- Tilting part of a spray robot's wrist. Datum: tilt axis, x along it, y to the rear.
- It swings ±135° in a fork 80 mm wide; behind the axis the fork leaves a radius of 90. The fork's zero mark is on top of its right cheek, at y = 0.
- Right: a drive flange with its face at x = 30, a 46 mm spigot, six M3 on 28 mm and a 3 mm dowel. The drive's 58 mm housing reaches in to x = 34.
- Left: a 30 x 42 x 7 bearing, outer face at x = -38.
- Front, y = -58: a tool drive with a 60 mm spigot and four M4 on a 59 mm square. Its motor, 40 mm square, reaches back to y = 33. The motor's two leads, 4 and 3.5 mm thick, come in through the left bearing's hollow pivot and lie on the motor's left side.
- Rear, y = 34: a cap with four M3, 54 x 56 mm apart.
- Peak torque 26 N m; paint mist; 80 a year.

The body is a short box round a motor, open at front and rear. I sand cast it in A356 round one core and machine it from four sides; only the small zero mark is drilled from a fifth, the top. Across its side pads it measures 76 mm, which leaves 2 mm to each cheek of the fork.

On the right a 60 mm recess clears the drive's housing. Behind it a 46 mm seat centres the flange on an 8 mm web, spot-faced to 6 mm under the screw heads. The flange's screws go in from inside, through the left bore: it is 37 mm behind the bearing, and the screw heads span 33.5.

Drive and bearing must share one axis, though they are cut from opposite sides. A 10 mm hole through the web, bored with the right seat, is the reference for the left one.

The part in CadQuery (millimetres):

```python
"""Tilt body."""

import math
import cadquery as cq

PITCH = {3: 0.5, 4: 0.7, 5: 0.8, 6: 1, 8: 1.25, 10: 1.5, 12: 1.75}
CLEAR = {3: 3.4, 4: 4.5, 5: 5.5, 6: 6.6, 8: 9, 10: 11, 12: 13.5}
CORE = {3: 2.5, 4: 3.3, 5: 4.2, 6: 5, 8: 6.8, 10: 8.5, 12: 10.2}
THREAD = {3: 8, 4: 11, 5: 14, 6: 14}  # usual depth of tapping
HEAD = {3: 5.5, 4: 7, 5: 8.5, 6: 10, 8: 13, 10: 16, 12: 18}
LEAD = 0.5  # lead-in chamfer of bores and spigots
GRIP = 0.02
STOCK = 2  # left on the castings for machining


class R5:
    """A strain wave unit with its own crossed roller bearing and seals. z = 0 is the back of its flange; the output looks up."""
    flange = 4
    body = 58
    out_z = 20
    out_d = 46
    out_bolts = (28, 6, 3)  # circle, number, thread
    dowel = 3  # in the output's bolt circle, on x


DOWEL_LS = {3: 8, 4: 10, 5: 12}  # half in the output, half in the link
MARK_D, MARK_DEPTH = 2.5, 1  # a dot on each side of a joint; the two stand in line at its zero


class T5:
    """The hollow pivot of a fork's left cheek. z = 0 is its seat; the journal points up."""
    bearing = (30, 42, 7)  # bore, outside, width


FORK_GAP = 2
PILOT_DEPTH = 3
DATUM_D = 10  # a hole on the tilt axis, from which the bearing's seat is bored
WRIST_SLOT = 40
WRIST_FLOOR = 46
TILT_X = WRIST_SLOT - FORK_GAP
TILT_FRONT, TILT_REAR, TILT_WEB, TILT_SCREWS, TILT_CAP_SCREWS = -58, 34, 24, 59, (54, 56)
TILT_ROWS = ((-62, 39, 37, 8), (-30, 41, 37, 7), (0, 42, 37, 6), (38, 38, 36, 6))  # y, half height, half width, fullness
NOSE_SPIGOT = 60
UP = (0, 0, 1)
LEFT = (-1, 0, 0)
RIGHT = (1, 0, 0)
FRONT = (0, -1, 0)
BACK = (0, 1, 0)


def at(origin, z=UP):
    """A workplane whose z looks along z."""
    return cq.Workplane(cq.Plane(origin, BACK if abs(z[0]) > 0.9 else RIGHT, z))


def seat(place, d, depth, lead=LEAD):
    """The cutter of a bore with a lead-in, sunk from a workplane."""
    r = d / 2
    tool = (
        cq.Workplane("XZ")
        .polyline([(0, 0.5), (r + lead, 0.5), (r + lead, 0), (r, -lead), (r, -depth), (0, -depth)])
        .close()
        .revolve(360, (0, 0, 0), (0, 1, 0))
    )
    return cq.Workplane(obj=tool.val().moved(place.plane.location))


def tapped(points, m):
    """Tapped holes, with the rest of their drilled holes."""
    return points.cboreHole(CORE[m], m, THREAD[m], THREAD[m] + 2 * PITCH[m])


def section(y, height, width, n):
    """A full oval across y, from its half height and half width: n is 2 for an ellipse and 8 for nearly a rectangle. Both halves lean in from the parting."""
    edges = []
    for wide in (width, -width):
        lean, turns = 0.03 * abs(wide), [k * math.pi / 400 for k in range(401)]
        rise = [math.sin(t) ** (2 / n) if 0 < k < 400 else 0 for k, t in enumerate(turns)]
        fine = [
            cq.Vector(wide * r, y, (height - lean * r) * math.copysign(abs(math.cos(t)) ** (2 / n), math.cos(t)))
            for t, r in zip(turns, rise)
        ]
        run = [0]
        for a, b in zip(fine, fine[1:]):
            run.append(run[-1] + (b - a).Length)
        points, i = [fine[0]], 0
        for k in range(1, 14):
            s = run[-1] * k / 14
            while run[i + 1] <= s:
                i += 1
            points.append(fine[i] + (fine[i + 1] - fine[i]) * ((s - run[i]) / (run[i + 1] - run[i])))
        points.append(fine[-1])
        ways = [cq.Vector(way * wide, 0, -lean).normalized() * (run[-1] / 14) for way in (1, -1)]
        edges.append(cq.Edge.makeSpline(points, tangents=ways, parameters=list(range(15)), scale=False))
    return cq.Wire.assembleEdges(edges)


TILT_FACE, TILT_BACK = at((0, TILT_FRONT, 0), FRONT), at((0, TILT_REAR, 0), BACK)
J5_OUTPUT = WRIST_FLOOR + R5.flange - R5.out_z

skin = cq.Workplane(obj=cq.Solid.makeLoft([section(*row) for row in TILT_ROWS]))
for way, r in ((LEFT, 29), (RIGHT, R5.body / 2 + 4)):  # pads for the bearing and the reducer
    skin = skin.union(
        cq.Workplane(obj=cq.Solid.makeCone(r + 2, r, 5 + STOCK, cq.Vector(way[0] * (TILT_X - 5), 0, 0), cq.Vector(*way)))
    )

core = (
    cq.Workplane("XZ", origin=((TILT_WEB - STOCK - 29) / 2, TILT_FRONT + 8, 0))
    .rect(TILT_WEB - STOCK + 29, 66)
    .extrude(TILT_FRONT - TILT_REAR + 16)
    .edges("|Y")
    .fillet(14)
)
core = core.union(at((0, TILT_FRONT - 6, 0), FRONT).circle(NOSE_SPIGOT / 2 - STOCK).extrude(-32))
core = core.union(at((0, TILT_REAR + 6, 0), BACK).rect(44, 60).extrude(-18).edges("|Y").fillet(8))
core = core.union(at((-20, 0, 0), LEFT).circle(T5.bearing[1] / 2 - 2.5).extrude(TILT_X - 15))

# the casting, with the stock taken off its four faces
body = skin.cut(core).intersect(
    cq.Workplane(origin=(0, (TILT_FRONT + TILT_REAR) / 2, 0)).box(2 * TILT_X, TILT_REAR - TILT_FRONT, 120)
)

# nose
body = body.cut(seat(TILT_FACE, NOSE_SPIGOT, 9))
body = tapped(body.copyWorkplane(TILT_FACE).rarray(TILT_SCREWS, TILT_SCREWS, 2, 2), 4)

# reducer
circle_d, number, thread = R5.out_bolts
pilot = at((J5_OUTPUT + PILOT_DEPTH, 0, 0), RIGHT)
output = at((J5_OUTPUT, 0, 0), RIGHT)
body = body.cut(seat(at((TILT_X, 0, 0), RIGHT), R5.body + 2, TILT_X - J5_OUTPUT - PILOT_DEPTH))
body = body.cut(seat(pilot, R5.out_d, PILOT_DEPTH))
body = (
    body.copyWorkplane(pilot)
    .polarArray(circle_d / 2, 180 / number, 360, number)
    .circle(CLEAR[thread] / 2)
    .cutBlind(-12)
)
body = (
    body.copyWorkplane(output)
    .pushPoints([(circle_d / 2, 0)])
    .circle(R5.dowel / 2)
    .cutBlind(-(DOWEL_LS[R5.dowel] / 2 + 0.5))
)
body = body.copyWorkplane(output).circle(DATUM_D / 2).cutBlind(-(J5_OUTPUT - TILT_WEB + STOCK + 1))
body = body.cut(
    at((TILT_WEB, 0, 0), LEFT)
    .polarArray(circle_d / 2, 180 / number, 360, number)
    .circle((HEAD[thread] + 1.5) / 2)
    .extrude(STOCK + 3)
)

# bearing
body = body.cut(seat(at((-TILT_X, 0, 0), LEFT), T5.bearing[1] - GRIP, T5.bearing[2]))

# rear cap
body = tapped(body.copyWorkplane(TILT_BACK).rarray(*TILT_CAP_SCREWS, 2, 2), 3)

# zero mark, on the skin above the reducer
ray = cq.Edge.makeLine(cq.Vector(TILT_X - 12, 0, 0), cq.Vector(TILT_X - 12, 0, 60))
top = max(v.Z for v in ray.intersect(skin.val()).Vertices())
body = body.cut(at((TILT_X - 12, 0, top - MARK_DEPTH)).circle(MARK_D / 2).extrude(MARK_DEPTH + 0.5))

result = body
```
